- Job: hold the feet of four upright aluminium tubes in a steel channel, so that a tall mast stands firm.
- Datum: x = 0 at the main tube, y = 0 in the plane of the tubes' axes, z = 0 at the middle of the grip.
- Tubes: 47.625 mm at x = -176 and 0; 12.7 at x = 35; 19.05 at x = 98.
- Channel: sheet faces at y = ±26.48. The far sheet covers the whole height; the near one ends at z = -3 and is open below. Both may be drilled.
- Room: x -249 to 139, z -14 to 14.4, between the nuts, screw ends and grommets above and below.
- A lead 3 mm thick passes down at x = -45.
- Load: 12 N m forward on the main tube.
- The tubes must not be drilled or dented.
- Volume: 4,000 pieces, two for each mast.

Two pieces per mast suggest one shape used twice, turned over about its length. Each is half a block with saddles for all four tubes, and one mould makes both.

The faces stop 0.5 mm short of the tubes' middle plane. The 1 mm gap between the halves lets the screws squeeze the tubes instead of closing plastic on plastic. The grip is 26 mm high; 12 N m on the main tube then presses its edge with 6 x 12,000 / (47.6 x 26²) = 2.2 MPa. Glass-filled nylon bears that and holds tapping screws well.

Five clearance holes lie 8 mm to one side of the middle and five pilot holes 8 mm to the other, so each half's screws bite into the other. The heads on the near side sit just below the sheet's edge. Short screws through the near sheet enter the pilots' outer ends.

The back is hollowed to walls of about 2.5 mm, which cool evenly. A 7 mm groove passes the lead.

CAD program (FreeCAD, mm):

```python
"""Tube clamp. Two of these squeeze the four lower tubes; each one's screws bite into the other.

X is the brief's x. Z = 0 is the back, which lies on the channel's sheet; the tubes' axes lie at Z = 26.48.
Y is the height from the middle of the grip: upwards in the far half, downwards in the near one, which is turned over about X.
"""

import math
import FreeCAD as App
import Part
from FreeCAD import Vector

WALL = 2.5  # mouldings
SHEET = 1.52  # the channel's steel
CLEAR = {2.2: 2.5, 2.9: 3.2, 3: 3.4, 3.5: 3.9, 4: 4.5, 4.2: 4.6, 5: 5.5}  # clearance holes by screw
BAND_W = 56
FRAME_Y = BAND_W / 2 - SHEET  # from the tubes' middle plane to the channel's sheet faces
NECK_X = -176
COLUMN = (0, 47.625, 2.1, 50.8, 1.4)
CONDUIT = (35, 12.7, 0.9, 15.875, 1.4)
POST = (98, 19.05, 1.5, 25.4, 3)
CLAMP_X0 = -213
CLAMP_X1 = 121
CLAMP_H = 26
CLAMP_SCREWS, CLAMP_ROW = [-208, -144, -32, 49, 116], 8
CLAMP_PILOT, RAIL_PILOT_DEEP = 3.6, 8.7  # filled nylon takes a wide pilot; the near sheet's short screws enter the same bosses from outside
CLAMPED = [(NECK_X, COLUMN[1]), COLUMN[:2], CONDUIT[:2], POST[:2]]
DECK_GROMMET = -45


def oblong(x0, x1, y0, y1, radius, inset=0, z=0):
    """A rectangle with rounded corners at height z, drawn in by inset."""
    r = max(radius - inset, 0.5)
    x0, x1, y0, y1 = x0 + inset + r, x1 - inset - r, y0 + inset + r, y1 - inset - r
    corners = [(x0, y0, 180), (x1, y0, 270), (x1, y1, 0), (x0, y1, 90)]
    arcs = [Part.makeCircle(r, Vector(x, y, z), Vector(0, 0, 1), a, a + 90) for x, y, a in corners]
    edges = []
    for i, arc in enumerate(arcs):
        edges.append(Part.makeLine(arcs[i - 1].Vertexes[-1].Point, arc.Vertexes[0].Point))
        edges.append(arc)
    return Part.Wire(edges)


def prism(inset, z0, z1, draft=1.0):
    """The clamp's outline, drawn in by inset, stands on z0 and narrows by the draft towards z1."""
    sides = (CLAMP_X0, CLAMP_X1, -CLAMP_H / 2, CLAMP_H / 2, 5)
    narrowing = abs(z1 - z0) * math.tan(math.radians(draft))
    return Part.makeLoft([oblong(*sides, inset, z0), oblong(*sides, inset + narrowing, z1)], True, True)


def boss(x, y, d, z0, z1, draft=0.5):
    """A round of diameter d at z0 that narrows by the draft towards z1."""
    high = abs(z1 - z0)
    return Part.makeCone(d / 2, d / 2 - high * math.tan(math.radians(draft)), high, Vector(x, y, z0), Vector(0, 0, z1 - z0))


def saddles(extra):
    rounds = []
    for x, d in [*CLAMPED, (DECK_GROMMET, 7)]:  # the last is the way of the lead
        rounds.append(Part.makeCylinder(d / 2 + extra, 2 * CLAMP_H, Vector(x, -CLAMP_H, FRAME_Y), Vector(0, 1, 0)))
    return rounds


def tube_clamp_skin():
    skin = prism(0, 0, FRAME_Y - 0.5, 0.7)
    skin = skin.cut(saddles(0))
    return skin.cut([boss(x, -CLAMP_ROW, CLAMP_PILOT, FRAME_Y, RAIL_PILOT_DEEP, 0.55) for x in CLAMP_SCREWS])


pockets = prism(WALL, 0, FRAME_Y - 0.5 - WALL, 0.7)
pockets = pockets.cut(saddles(WALL))
for y, d in ((CLAMP_ROW, 9.2), (-CLAMP_ROW, 8.4)):
    pockets = pockets.cut([boss(x, y, d, FRAME_Y, 0) for x in CLAMP_SCREWS])
pockets = pockets.removeSplitter()

clamp = tube_clamp_skin().cut(pockets)
clamp = clamp.cut([boss(x, CLAMP_ROW, CLEAR[4.2] + 0.4, 0, FRAME_Y, 0.55) for x in CLAMP_SCREWS])
clamp = clamp.cut([boss(x, -CLAMP_ROW, CLAMP_PILOT, 0, RAIL_PILOT_DEEP, 0.55) for x in CLAMP_SCREWS])

result = clamp.removeSplitter()
Part.show(result)
```
